- Covers the encoder at a servo motor's tail and carries its connector. Datum: the joint with the motor housing, on the motor's axis.
- Housing lip: 54.1 mm across, 7 long, with notched corners. M3 threads in one side, 4.2 from the joint and 5 either side of centre.
- Inside: a 48 mm board up to 17.6 from the joint, and a cable loop up to 23.3.
- Connector: base 18.5 x 21.5, seated 31.7 above the axis, 14 from the joint, 6.3 sideways, turned 13°. It needs an 11 x 5 lead opening and two 2.2 mm tapping screws.
- Motor screws with 8.5 mm heads pass along the corners, at ±24.75 both ways.
- The actuator's body lies 32.2 below the axis, and 30.7 when the motor is lowered to fit the belt.
- Dusty air, motor heat; 3,000 a year.

A thin box with a skewed connector seat is best moulded. PBT-GF30 V0 suits the warm motor and is flame retardant.

The cap is 59.4 mm across, which clears the body below by 1 mm even with the motor lowered, and 26.5 mm long. With 2.5 mm walls its inside ends at 24 mm, just beyond the cable loop. It fits over the lip with 0.15 mm of play each side at the joint, which narrows to 0.07 mm at the lip's end. The sides draw in by 0.3 mm over their length, for release from the mould.

Each corner is notched from 19.5 mm outward, so the motor's screws pass with about 1 mm to spare.

A pad raised 2 mm gives the connector its flat seat and its screws 4.5 mm of plastic to bite. One slide in the mould forms the pad and its openings. A second forms two countersunk holes in the side, where the M3 heads lie flush.

The model, in build123d:

```python
"""Encoder cap."""

import math
from build123d import *

AXIS_Z = 44
BODY_L = 223.2
PAD_T = 3
ADAPTER_T = 11
CENTRES = 70.2
CLEAR = {2: 2.4, 2.5: 2.9, 3: 3.4, 4: 4.5, 5: 5.5, 6: 6.6}
SUNK_HEAD = {3: 6.7, 4: 9}
MOTOR_X = BODY_L + PAD_T - ADAPTER_T
FLANGE_T = 7
HOUSING_HALF, EAR, EAR_R = 29.7, 19.5, 5
STATOR_HOUSING_L, BRAKE_HOUSING_L, CAP_L = 65, 40, 26.5
BRAKE_S = FLANGE_T + STATOR_HOUSING_L
CAP_S = BRAKE_S + BRAKE_HOUSING_L
CAP_WALL, CAP_TAPER = 2.5, 0.3
CAP_SCREWS = (5, -5)
CAP_SCREW_AT = 4.2
ENCODER_AT = (89.2, -6.3, -13)
CAP_PAD_S, CAP_PAD_Y, CAP_PAD_T = (3, 25.7), (-18.7, 8), 2
ENCODER_SCREWS, ENCODER_LEADS = [(2, 4.2), (2, -4.2)], (-5.3, 0)
ENCODER_SLOT, ENCODER_PILOT = (11, 5), 1.75  # the board's plug passes through this slot
CUT = Mode.SUBTRACT
ASIDE = Rot(0, -90, 0)


def on_motor(s, at=(0, 0)):
    """On the motor's axis at s: z points to the encoder, y up."""
    return Plane((MOTOR_X - s, 0, AXIS_Z + CENTRES), x_dir=(0, -1, 0), z_dir=(-1, 0, 0)).location * Pos(*at)


def on_top(connector, high=0, at=(0, 0)):
    """On a connector's seat: x points along its outlet."""
    x, y, angle = connector
    pad = CAP_PAD_T if connector == ENCODER_AT else 0
    return Pos(x, y, AXIS_Z + CENTRES + HOUSING_HALF + pad + high) * Rot(0, 0, angle) * Pos(*at)


def bevelled(corners):
    """A half section's corners (diameter, z, chamfer) as points (radius, z)."""
    plain, points = [Vector(c[0] / 2, c[1]) for c in corners], []
    for k, (corner, here) in enumerate(zip(corners, plain)):
        beside = (plain[k - 1], plain[(k + 1) % len(plain)])
        points += [here + (p - here).normalized() * corner[2] for p in beside] if corner[2:] else [here]
    return [(p.X, p.Y) for p in points]


def half_section(corners):
    with BuildSketch(Plane.XZ) as sketch:
        with BuildLine():
            Polyline(*bevelled(corners), close=True)
        make_face()
    return sketch.sketch


def turned(corners):
    with BuildPart() as piece:
        revolve(half_section(corners), Axis.Z)
    return piece.part


def rounded(corners):
    """An outline through corners (x, y, radius)."""
    with BuildSketch() as sketch:
        Polygon(*[c[:2] for c in corners], align=None)
        for radius in sorted({c[2] for c in corners if c[2]}):
            spots = [c[:2] for c in corners if c[2] == radius]
            fillet([v for v in sketch.vertices() if any(math.dist((v.X, v.Y), p) < 1e-6 for p in spots)], radius)
    return sketch.sketch


def housing_outline(inset=0, tip=0.4):
    """A square with a round-cornered notch at each corner, through which the motor's screws are reached."""
    half, ear = HOUSING_HALF - inset, EAR - inset
    quarter, corners = [(half, ear, tip), (ear, ear, EAR_R + inset), (ear, half, tip)], []
    for _ in range(4):
        corners += quarter
        quarter = [(-y, x, r) for x, y, r in quarter]
    return rounded(corners)


def cap_shell(wall=0):
    """The cap's outside, or with its wall the room inside."""
    tip = 0.8 if wall else 0.4
    with BuildPart() as shell:
        loft([housing_outline(wall, tip), Pos(0, 0, CAP_L - wall) * housing_outline(wall + CAP_TAPER, tip)], ruled=True)
        if wall:
            fillet(shell.edges().group_by(Axis.Z)[-1], 0.6)
    return shell.part


def cap_outside():
    with BuildPart() as cap:
        add(cap_shell())
        with BuildSketch(Plane.XZ.offset(1 - HOUSING_HALF)):
            with Locations((-sum(CAP_PAD_Y) / 2, sum(CAP_PAD_S) / 2)):
                RectangleRounded(CAP_PAD_Y[1] - CAP_PAD_Y[0], CAP_PAD_S[1] - CAP_PAD_S[0], 2)
        extrude(amount=-1 - CAP_PAD_T, taper=2)
    return cap.part


def cap_top_holes():
    with BuildPart() as holes:
        with BuildSketch(Plane(on_motor(CAP_S).inverse() * on_top(ENCODER_AT))):
            with Locations(*ENCODER_SCREWS):
                Circle(ENCODER_PILOT / 2)
            with Locations(ENCODER_LEADS):
                SlotOverall(*ENCODER_SLOT, rotation=90)
        extrude(amount=CAP_WALL + CAP_PAD_T + 1, both=True)
    return holes.part


def cap_side_holes():
    head, hole, deep = SUNK_HEAD[3], CLEAR[3], CAP_WALL + 1
    with BuildPart() as holes:
        with Locations(*[Pos(-HOUSING_HALF, y, CAP_SCREW_AT) * ASIDE for y in CAP_SCREWS]):
            add(turned([(0, 10), (head, 10), (head, 0), (hole, (hole - head) / 2), (hole, -deep), (0, -deep)]))
    return holes.part


with BuildPart() as cap:
    add(cap_outside())
    for room in (cap_shell(CAP_WALL), cap_top_holes(), cap_side_holes()):
        add(room, mode=CUT)

result = cap.part
```
